One panel is to close the front half of the right side of a laser cutter's bed and carry a cable trough. Measure from the bed's front end, up from its underside, and outward from the girders' outer face.

The bed is 642 high, and the next panel starts at 2229.5. Both girders have M6 threads 25 inboard, in the bed's top and underside, at 274.5, 834.5, 1394.5 and 1954.5. Legs 100 square stand under the bed at 50 and 1770, their outer face 10 inboard. A bracket pad, 90 long and 156 high, is centred at 50, 125 up, and stands 20 out.

The trough's wall bears against the panel 20 out. Its M5 screws sit at 410, 840, 1270, 1700 and 2130, 432 up. Trough, chain and cables bring about 250 N, 100 from the panel. Expect dust and knocks. 200 a year.

The panel hooks round the bed as a shallow channel: a wall 647 mm high and two 54 mm flanges, one over the top girder and one under the lower. The flanges take the M6 screws from above and below, so the outside stays plain, and they stiffen 2 mm DC01 along its full 2,228 mm. A 3 mm slot in the middle parts each fold into two bends of about 1,112 mm. The flange runs on past the slot, so both are folded in one stroke, on a brake that takes the full 2,228 mm.

The wall stands 20 mm out, level with the bracket pad, which shows through a cut-out with 3 mm of gap. The lower flange is notched round the two legs, 10 mm clear of them.

The flanges stand 643 mm apart, 1 mm more than the bed's height: at exactly 642 mm they would leave no play for paint, bending and a welded bed. The extra 1 mm lies at the wall's lower edge; the lower M6 screws draw that flange up.

The trough pulls with 250 N x 0.1 m = 25 N m, spread over five screws. Since 2 mm of sheet gives M5 only two and a half pitches, these go into clinch nuts on the inside.

The model, in CadQuery:

```python
"""Side cover front right.

The sizes below are the machine's: the bed's front end lies at y 390, its underside at z 170, the girders' outer face at x 1080.
The piece's own origin is on the wall's outer face, 1 above its lower edge, halfway along: 1114.5 from the bed's front end, 2 below its underside, 20 out.
"""

import cadquery as cq

CLEAR = {6: 6.6}
CLINCH = {5: 6.4}  # holes for self-clinching nuts

HALF, LENGTH, TABLE, SKIRT = 1100, 4850, 880, 168  # half width, length, slat tips, lower edge of the covers without SIDE_PLAY
SHEET = 2
PLATE = 3
CABINET_D = 390
BED_Y = (CABINET_D, LENGTH - SHEET)
BED_L, BED_MID, BED_X = BED_Y[1] - BED_Y[0], sum(BED_Y) / 2, 1080
POST, LEG = (150, 100, 6), (100, 100, 6)
BED_BOTTOM, BED_TOP = SKIRT + SHEET, 812
ZONE = 860
STATIONS = [BED_Y[0] + POST[1] / 2 + k * ZONE for k in range(3)]
FOOT_Y = [STATIONS[k] for k in (0, 2)]
PANEL_L, PANEL_Y = BED_L / 2 - 1, BED_MID - BED_L / 4  # side covers and guards come in two lengths, for the brake
CHAIN_H, CHAIN_BEND = 56, 256
TROUGH_Z = BED_TOP - CHAIN_BEND - CHAIN_H / 2 - SHEET
SIDE_LIP, SIDE_SCREW_X = 1046, 1055
SIDE_PLAY = 1  # the flanges stand this much further apart than the bed is high; the lower screws draw their flange up
ARM_PAD = (90, 156)
ARM_Y, ARM_Z = STATIONS[0], 295

ends = (PANEL_Y - PANEL_L / 2, PANEL_Y + PANEL_L / 2)
low = SKIRT - SIDE_PLAY  # the wall's lower edge
top = BED_TOP + SHEET

# Bent sheet; the inside radius is one thickness
cover = (
    cq.Workplane("XZ", origin=(0, ends[1], 0))
    .polyline([
        (SIDE_LIP, top),
        (HALF, top),
        (HALF, low),
        (SIDE_LIP, low),
        (SIDE_LIP, low + SHEET),
        (HALF - SHEET, low + SHEET),
        (HALF - SHEET, top - SHEET),
        (SIDE_LIP, top - SHEET),
    ])
    .close()
    .extrude(PANEL_L)
)
cover = cover.edges("|Y").edges(">>X[-2]").fillet(SHEET)
cover = cover.edges("|Y").edges(">X").fillet(2 * SHEET)

# A slot parts each fold that is over two metres long
slots = (
    cq.Workplane("XZ", origin=(0, PANEL_Y, 0))
    .pushPoints([(HALF, low), (HALF, top)])
    .rect(7 * SHEET, 7 * SHEET)
    .extrude(PLATE / 2, both=True)
)

side_screws = (
    cq.Workplane("XY", origin=(SIDE_SCREW_X, PANEL_Y, low))
    .rarray(1, 560, 1, 4)
    .circle(CLEAR[6] / 2)
    .extrude(TABLE)
)

feet = (
    cq.Workplane("XY", origin=(0, 0, low))
    .pushPoints([((SIDE_LIP + BED_X) / 2, y) for y in FOOT_Y])
    .rect(BED_X - SIDE_LIP, LEG[1] + 20)
    .extrude(BED_BOTTOM - low)
)

trough_screws = (
    cq.Workplane("YZ", origin=(HALF, 1660, TROUGH_Z + 76))
    .rarray(430, 1, 5, 1)
    .circle(CLINCH[5] / 2)
    .extrude(2 * SHEET, both=True)
)

window_y = (BED_Y[0] - 20, ARM_Y + ARM_PAD[0] / 2 + 3)
arm_window = (
    cq.Workplane("YZ", origin=(HALF, sum(window_y) / 2, ARM_Z))
    .rect(window_y[1] - window_y[0], ARM_PAD[1] + 6)
    .extrude(2 * SHEET, both=True)
    .edges("|X")
    .fillet(6)
)

cover = cover.cut(slots).cut(side_screws).cut(feet).cut(trough_screws).cut(arm_window)

result = cover.translate((-HALF, -PANEL_Y, -SKIRT))
```
